A toy robot's right arm is a hollow limb in two halves that closes round the fist. This is the half that faces away from the body. Origin: the shoulder's centre; x outward, y back, z up.
- The halves meet at x 3 above z −22 and at x 12 below z −54, with a slope between.
- A 2.6 × 8 mm tapping screw comes from the inner half at y 0, z 14. The inner half has a socket there, 5.4 mm wide and 1.2 mm deep.
- A 2.6 × 10 mm screw at y 6, z −46 also clamps the fist's flat tang, which fills x 12 to 13.6. The inner half's tube round this screw, 8.8 mm wide, reaches past the seam to x 12.
- The fist leaves the arm at y −15.8, z −77.3, pointing down and 40° forward.
- A child pulls with 15 N at the fist's tip, 61 mm from the lower screw.
- Nothing may reach past x 45, or the toy won't fit its box.
- 100,000 a year; no screw may show on this side.

This is the side that is looked at, so it has no holes: both screws come from the other half and end in blind bosses. It is an ABS shell, injection moulded and 1.6 mm thick outside its raised decoration, which is light and takes knocks.

The shoulder is a dome that reaches x 21; the forearm swells to x 36, inside the limit. All surfaces lean in from the seam, so the half leaves a plain two-part mould even though the seam steps out by 9 mm.

Both bosses are 5.2 mm across with a 2.1 mm pilot hole. The upper one runs 1.2 mm past the seam into the socket and aligns the halves. The lower one stops at x 13.6, so that the fist's tang is clamped between boss and inner half.

A forearm guard raised by 1 mm and a rib of 0.8 mm down the upper arm are decoration. The inside doesn't follow them, so the wall is 2.6 mm thick under the guard, which covers most of the forearm, and 2.4 mm under the rib. The guard's wall cools about (2.6 / 1.6)² = 2.6 times as long as the rest and sets the moulding's cycle. The cuff is cut aslant round the wrist.

The model, in CadQuery:

```python
"""Right arm outer. Drawn as the left one, with x outward, and mirrored at the end: in the result outward is -x."""

import math
import cadquery as cq

DRAFT = 0.6
SKIN_DRAFT = 2.5  # sculpted walls lean in from their seam
COVE = 0.8  # radius of inside corners between walls
SPIGOT = 1.2  # the upper screw boss enters the socket that faces it
SEAT = 1.6  # thickness of the fist's tang, on which the lower boss bears
LARGE = 2.6
SHIN_WALL = 1.6
BALL_R, BALL_END, BALL_OUT = 20.8, -8.8, 21
ARM_SEAM = ((3, -22), (12, -54))  # x, z: the seam steps out between the ball and the forearm
UPPER_ARM = ((-9, -8, 14, 10), (-22, -6, 16, 14), (-34, -5.5, 17.5, 13), (-44, -5.5, 17.5, 11))
FOREARM = ((-31, -6, 18.5, 15.5), (-46, -15.5, 22, 20.5), (-60, -24.5, 18.5, 23), (-72, -30.5, 11, 22.8), (-85, -33, -1, 20), (-98, -31, -11, 12))
ELBOW = -34
GUARD_CURVE = ((-36, -54), (-24, -58), (-21.5, -68), (-21, -78), (-13, -87.5))
GUARD = (*GUARD_CURVE, (10, -92), (32, -92), (32, ELBOW + 2), (-36, ELBOW + 2))
BICEPS_RIB = ((1.5, -12), (9.5, -12), (11, -36), (1.5, -36))
ARM_SCREWS = ((0, 14), (6, -46))
WRIST, WRIST_TILT, WRIST_CUT = (-15.8, -77.3), 40, 45  # middle of the wrist; the fist points forward, and the cuff is cut aslant


def running(steps):
    """Running totals, from 0."""
    totals = [0]
    for step in steps:
        totals.append(totals[-1] + step)
    return totals


def span(totals, s):
    """Index of the step in which s falls."""
    return min(sum(t <= s for t in totals), len(totals) - 1) - 1


def even(rows, count):
    """Rows at even steps, on curves that pass through the given ones and never overshoot them."""
    steps = [math.hypot(b[0] - a[0], max(abs(v - u) for u, v in zip(a[1:4], b[1:4]))) for a, b in zip(rows, rows[1:])]
    rates = [[(v - u) / h for u, v in zip(a, b)] for a, b, h in zip(rows, rows[1:], steps)]
    slopes = [rates[0], *([2 * p * q / (p + q) if p * q > 0 else 0 for p, q in zip(a, b)] for a, b in zip(rates, rates[1:])), rates[-1]]
    ends, out = running(steps), []
    for i in range(count):
        s = i * ends[-1] / (count - 1)
        k = span(ends, s)
        t, h = (s - ends[k]) / steps[k], steps[k]
        out.append([(1 + 2 * t) * (1 - t) ** 2 * a + t * (1 - t) ** 2 * h * p + t * t * (3 - 2 * t) * b + t * t * (t - 1) * h * q
                    for a, b, p, q in zip(rows[k], rows[k + 1], slopes[k], slopes[k + 1])])
    return out


def arch(row, count=14):
    """Points of one half section: at height v it spans u0 to u1 and stands `high` over the seam at `crest`; n0 and n1 say how full its flanks are (2: an ellipse). It runs one point past the seam."""
    v, u0, u1, high, crest, n0, n1 = row
    slope, fine, points = math.tan(math.radians(SKIN_DRAFT)), [], []
    for k in range(201):
        t = k * math.pi / 200
        half, n = (u0 - crest, n0) if k < 100 else (u1 - crest, n1)
        r = (abs(math.cos(t)) ** n + abs(math.sin(t)) ** n) ** (-1 / n)
        h = high * r * math.sin(t)
        fine.append((crest + (half - math.copysign(slope * h, half)) * r * abs(math.cos(t)), h))
    run = running(math.dist(a, b) for a, b in zip(fine, fine[1:]))
    for k in range(count + 1):
        s = run[-1] * k / count
        i = span(run, s)
        points.append([a + (b - a) * (s - run[i]) / (run[i + 1] - run[i]) for a, b in zip(fine[i], fine[i + 1])])
    past = [(u + 2 * way * slope * h, -h) for (u, h), way in ((points[1], -1), (points[-2], 1))]
    return [(u, v, h) for u, h in (past[0], *points, past[1])]


def arm_seam(z):
    (x0, z0), (x1, z1) = ARM_SEAM
    t = min(max((z - z0 - 6) / (z1 - z0 - 12), 0), 1)
    return x0 + (x1 - x0) * t * t * (3 - 2 * t)


def skin(rows, grow=0.0, count=24):
    """A smooth half body lofted through rows, its surface moved out by grow (in, if negative)."""
    grid = [[cq.Vector(arm_seam(v) + h, u, v) for u, v, h in arch(row)] for row in even(rows, count)]
    last, wide, wires = count - 1, len(grid[0]) - 1, []

    def normal(i, j):
        return (grid[min(i + 1, last)][j] - grid[max(i - 1, 0)][j]).cross(grid[i][min(j + 1, wide)] - grid[i][max(j - 1, 0)]).normalized()

    out = grow * math.copysign(1, normal(count // 2, wide // 2).x)
    for i, line in enumerate(grid):
        points = [p + normal(i, j) * out for j, p in enumerate(line)]
        if i in (0, last):  # the end sections stay flat
            square = (line[wide // 2] - line[0]).cross(line[wide] - line[0]).normalized()
            level = sum(p.dot(square) for p in points) / len(points)
            points = [p + square * (level - p.dot(square)) for p in points]
        wires.append(cq.Wire.assembleEdges([
            cq.Edge.makeSpline(points, parameters=list(range(wide + 1))),
            cq.Edge.makeLine(points[-1], points[0]),
        ]))
    return cq.Workplane(obj=cq.Solid.makeLoft(wires))


def arm_skin(rows, grow=0.0):
    rows = tuple((z, y0, y1, out, (y0 + y1) / 2, 2.4, 2.4) for z, y0, y1, out in rows)
    return skin(rows, grow, 20 if len(rows) > 4 else 10)


def guard(height=45):
    """The guard's outline, drawn outward from x = 0 and smaller there by its draft."""
    flat = [cq.Vector(u, v, 0) for u, v in GUARD]
    count, bend = len(flat), len(GUARD_CURVE)
    sides = [(flat[(k + 1) % count] - flat[k]).normalized().cross(cq.Vector(0, 0, 1)) for k in range(count)]
    mitres = [(sides[k - 1] + sides[k]) * (1 / (1 + sides[k - 1].dot(sides[k]))) for k in range(count)]
    steps = running(math.dist(a, b) for a, b in zip(GUARD_CURVE, GUARD_CURVE[1:]))
    rims = []
    for h, by in ((0, 0), (height, -height * math.tan(math.radians(DRAFT)))):
        rims.append([cq.Vector(h, p.x + m.x * by, p.y + m.y * by) for p, m in zip(flat, mitres)])
    low, high = rims
    curves = [cq.Edge.makeSpline(rim[:bend], parameters=steps) for rim in rims]
    faces = [cq.Face.makeRuledSurface(*curves)]
    for k in range(bend - 1, count):
        n = (k + 1) % count
        faces.append(cq.Face.makeFromWires(cq.Wire.makePolygon([low[k], low[n], high[n], high[k]], close=True)))
    for curve, rim in zip(curves, rims):
        corners = [*rim[bend - 1:], rim[0]]
        lines = [cq.Edge.makeLine(a, b) for a, b in zip(corners, corners[1:])]
        faces.append(cq.Face.makeFromWires(cq.Wire.assembleEdges([curve, *lines])))
    return cq.Workplane(obj=cq.Solid.makeSolid(cq.Shell.makeShell(faces)))


def below(top):
    """A drafted block that holds all of the forearm below the given height."""
    return (
        cq.Workplane("YZ", origin=(-25, 0, 0))
        .moveTo(0, (top - 120) / 2)
        .rect(120, top + 120)
        .extrude(75, taper=DRAFT)
    )


def post(at, d, h0, h1, draft=DRAFT):
    """A round pin, boss or hole of diameter d at h0, with draft."""
    top = d / 2 - (h1 - h0) * math.tan(math.radians(draft))
    return cq.Workplane(obj=cq.Solid.makeCone(d / 2, top, h1 - h0, cq.Vector(h0, *at), cq.Vector(1, 0, 0)))


def boss(at, screw, tip, root=60):
    """A screw boss, cored down to the wall at 0.8 of the screw's diameter."""
    return post(at, 2 * screw, tip, root, -DRAFT).cut(post(at, round(0.8 * screw, 1), tip, root))


def behind_arm():
    """All that lies behind the stepped seam."""
    (x0, z0), (x1, z1) = ARM_SEAM
    return (
        cq.Workplane("XZ")
        .polyline([(x0, 80), (x0, z0), (x1, z1), (x1, -150), (-80, -150), (-80, 80)])
        .close()
        .extrude(90, both=True)
    )


def past_cuff():
    """Drawn in the fist's own axes: its y runs across the fingers and its z up the forearm."""
    rise = 40 * math.tan(math.radians(WRIST_CUT))
    return (
        cq.Workplane("XZ")
        .polyline([(-40, rise), (40, -rise), (-40, -rise)])
        .close()
        .extrude(40, both=True)
        .rotate((0, 0, 0), (1, 0, 0), -WRIST_TILT)
        .translate((ARM_SEAM[1][0], *WRIST))
    )


def ball(grow=0.0):
    """The shoulder ball: a dome outside the seam, a barrel toward the torso."""
    seam, r = ARM_SEAM[0][0], BALL_R + grow
    return (
        cq.Workplane("XY")
        .moveTo(BALL_END - grow, r - 1.3)
        .threePointArc((-3, r - 0.4), (seam, r))
        .spline(
            [(seam + 0.68 * (BALL_OUT - seam + grow), 0.71 * r), (BALL_OUT + grow, 0)],
            tangents=[(1, -0.05), (0, -1)],
            includeCurrent=True,
        )
        .lineTo(BALL_END - grow, 0)
        .close()
        .revolve(360, (0, 0, 0), (1, 0, 0))
    )


def arm_room(wall):
    return (
        arm_skin(FOREARM, -wall)
        .intersect(below(ELBOW - wall))
        .edges()
        .filter(lambda e: e.Center().z > ELBOW - 5)
        .sort(lambda e: e.Length())[-1]
        .fillet(COVE)
        .union(arm_skin(UPPER_ARM, -wall))
        .union(ball(-wall))
    )


def make_left_arm_outer():
    (ball_seam, _), (wrist_seam, _) = ARM_SEAM
    room = (
        arm_room(SHIN_WALL)
        .cut(boss(ARM_SCREWS[0], LARGE, ball_seam - SPIGOT))
        .cut(boss(ARM_SCREWS[1], LARGE, wrist_seam + SEAT))
    )
    rib = cq.Workplane("YZ", origin=(12, 0, 0)).polyline(BICEPS_RIB).close().extrude(18, taper=DRAFT)
    return (
        arm_skin(FOREARM)
        .union(arm_skin(FOREARM, 1).intersect(guard()))
        .intersect(below(ELBOW))
        .union(arm_skin(UPPER_ARM))
        .union(arm_skin(UPPER_ARM, 0.8).intersect(rib))
        .union(ball())
        .cut(room)
        .cut(behind_arm())
        .cut(past_cuff())
        .union(boss(ARM_SCREWS[0], LARGE, ball_seam - SPIGOT, ball_seam + 1))
    )


piece = make_left_arm_outer()

result = piece.mirror("YZ")
```
